- Holds the bent head of a 6 mm rod behind the front ring of a spinning rotor.
- Datum: the axis of the rod's head, at its outer end. The head points outward and has a 0.5 mm chamfer.
- The ring's flat back lies 4.5 mm in front of that axis and covers at least the last 5.5 mm of the head. The block is welded to it.
- At 2,000 rpm the head pushes outward with up to 95 N and toward the ring with 35 N. Up to 22 N acts sideways.
- Some rods come out for service: the head must go in from the axis side, and be freed with hand tools from beside the block.
- No sideways rattle, and no pocket that keeps water.
- 800 a year.

The spin always pushes the head the same two ways, outward and toward the ring, so solid metal takes those loads and screws take only the small side force. The block is 316L, 12 × 13 × 9 mm, with a blind slot 9 mm deep. Its end wall is 3 mm thick, and its round roof touches the top of the rod.

The slot is 6.4 mm wide, 0.2 mm clear on each side, with a 0.5 mm chamfer round the mouth to lead the head in. It is open on the side away from the ring, so it drains.

An M3 cross hole, 3.5 mm from the mouth, takes a set screw from each side. The 3.3 mm walls give more than six turns of thread. The two screws close on the rod and stop the rattle.

It is milled on the end of a bar, turned over and faced. The threads are cut while the block is loose, because a tap can't get at them under the ring.

CAD program (OpenSCAD, mm):

```openscad
// Rod block. The origin is on the axis of the rod's head, at the slot's mouth; the head's outer end lies at x = 9.
// The head enters along +x. The ring is at the top, and the slot is open at the bottom and drains.

$fn = 96;

BLOCK_L = 12;
BLOCK_W = 13;
BLOCK_H = 9;
SLOT_W = 6.4;
SLOT_DEPTH = 9;  // from x = 0, chamfer included
LEAD_IN = 0.5;  // on the slot's mouth and the rods' ends
SET_D = 3;
SET_AT = 3.5;
ROD_D = 6;
ROD_DROP = 4.5;  // from the ring to the axis of a rod's head

eps = 0.01;

// An upright slot along x, r1 at its start and r2 at its end
module slot(length, r1, r2) {
    hull()
        for (z = [-BLOCK_H, (ROD_D - SLOT_W) / 2])
            translate([0, 0, z])
                rotate([0, 90, 0])
                    cylinder(h = length, r1 = r1, r2 = r2);
}

module block() {
    difference() {
        translate([0, -BLOCK_W / 2, ROD_DROP - BLOCK_H])
            cube([BLOCK_L, BLOCK_W, BLOCK_H]);

        translate([-eps, 0, 0]) {
            slot(SLOT_DEPTH + eps, SLOT_W / 2, SLOT_W / 2);
            // chamfered mouth
            slot(LEAD_IN + eps, SLOT_W / 2 + LEAD_IN + eps, SLOT_W / 2);
        }

        // set screws, one from each side
        translate([SET_AT, 0, 0])
            rotate([90, 0, 0])
                cylinder(h = BLOCK_W + 2 * eps, d = SET_D, center = true);
    }
}

block();
```
